Inside the wrist of a hydraulic arm a double-ended piston must turn the hand by 90° each way.

Measure along its bore from the pinion's centre. The bore is 13 mm. Oil at 80 bar enters through 3 mm ports at ±46 mm, and screwed end plugs have their faces at ±48.5 mm. The pinion is case-hardened, with 20 teeth of module 1, 12 mm wide, and its axis is 13.5 mm from the bore's. It sits in a 23 mm chamber that breaks into the bore for 9.1 mm each way; this chamber is the drain.

No seal may run over a port or over that break. The plugs are to stop the travel. The wrist should give at least 8 N m. One per arm, 12 arms a year, always in oil.

A quarter turn on a 10 mm pitch radius is 15.7 mm of travel each way. The force is 133 mm² × 8 MPa = 1.06 kN, which gives 10.6 N m.

The teeth decide the material. They are 9.3 mm wide at the tips, where the round body narrows, and see about 240 MPa by Lewis. That is too much for 316, so the piston is 420: turned, given a flat and its teeth, hardened, then ground to run in the bore.

The seals have a narrow window. With grooves 27.2 mm from the middle, the inner edge stays 1 mm clear of the chamber's break at one end of travel. The outer edge just stops short of the port at the other.

An 8 mm nose on each end reaches 32.7 mm and meets the plug 0.1 mm after the quarter turn. Round the slim nose, oil gets at the piston's face. Fifteen tooth gaps cover the stroke.

The model, in build123d:

```python
"""Rack piston."""

import math
from build123d import *

GROOVE_W = 2.8
GROOVE_H = 1.55
FIT = 0.06
BACKLASH = 0.05
WRIST_TEETH = 20
RACK_Z = -13.5
RACK_D = 13
RACK_HALF = 30.5
RACK_STOP = 32.7
RACK_SEAL = 27.2
RACK_FLAT = 24.2


def frame_of(x0, x1, y0, y1, r=0):
    return [(x0, y0, r), (x1, y0, r), (x1, y1, r), (x0, y1, r)]


def outline(corners):
    """A sketch through corners (u, v) or (u, v, radius)."""
    if sum(a[0] * b[1] - a[1] * b[0] for a, b in zip(corners, [*corners[1:], corners[0]])) < 0:
        corners = corners[::-1]
    with BuildSketch(mode=Mode.PRIVATE) as sketch:
        Polygon(*[c[:2] for c in corners], align=None)
        for u, v, r in (c for c in corners if len(c) > 2 and c[2]):
            fillet(sketch.vertices().sort_by_distance((u, v, 0))[0], r)
    return sketch.sketch


def slab(shape, low, high, plane=Plane.XY, mode=Mode.ADD):
    """Extrudes a sketch, or a list of corners, between two heights over a plane."""
    sketch = outline(shape) if isinstance(shape, list) else shape
    extrude(plane.offset(low) * sketch, amount=high - low, dir=plane.z_dir, mode=mode)


def turned(profile, place=Location(), mode=Mode.ADD):
    """Revolves a profile of (radius, z) about the z axis of a place."""
    revolve(place * (Plane.XZ * outline(profile)), Axis.Z.located(place), mode=mode)


def groove(r, z, way=1, inward=True):
    """An O-ring groove about height z in a face of radius r, passed in the direction way."""
    root = r - GROOVE_H if inward else r + GROOVE_H
    a, b = z - way * GROOVE_W / 2, z + way * GROOVE_W / 2
    return [(r, a), (root, a), (root, b), (r, b)]


RACK_PITCH_Y = -RACK_Z - WRIST_TEETH / 2
RACK_GAPS = range(-7, 8)

r, slope = (RACK_D - FIT) / 2, math.tan(math.radians(20))
half = lambda y: (math.pi / 2 + BACKLASH) / 2 + y * slope
with BuildPart() as rack:
    turned([(0, -RACK_STOP), (4, -RACK_STOP), (4, -RACK_HALF), (r - 0.4, -RACK_HALF), (r, 0.8 - RACK_HALF), *groove(r, -RACK_SEAL), *groove(r, RACK_SEAL),
            (r, RACK_HALF - 0.8), (r - 0.4, RACK_HALF), (4, RACK_HALF), (4, RACK_STOP), (0, RACK_STOP)])  # its ends stop the wrist on the plugs
    slab(frame_of(RACK_PITCH_Y + 1, RACK_D, -RACK_FLAT, RACK_FLAT), -r, r, Plane.YZ, Mode.SUBTRACT)
    for k in RACK_GAPS:
        slab([(RACK_PITCH_Y + y, k * math.pi + s * half(y)) for y, s in ((-1.25, -1), (1, -1), (1, 1), (-1.25, 1))], -r, r, Plane.YZ, Mode.SUBTRACT)

result = rack.part
```
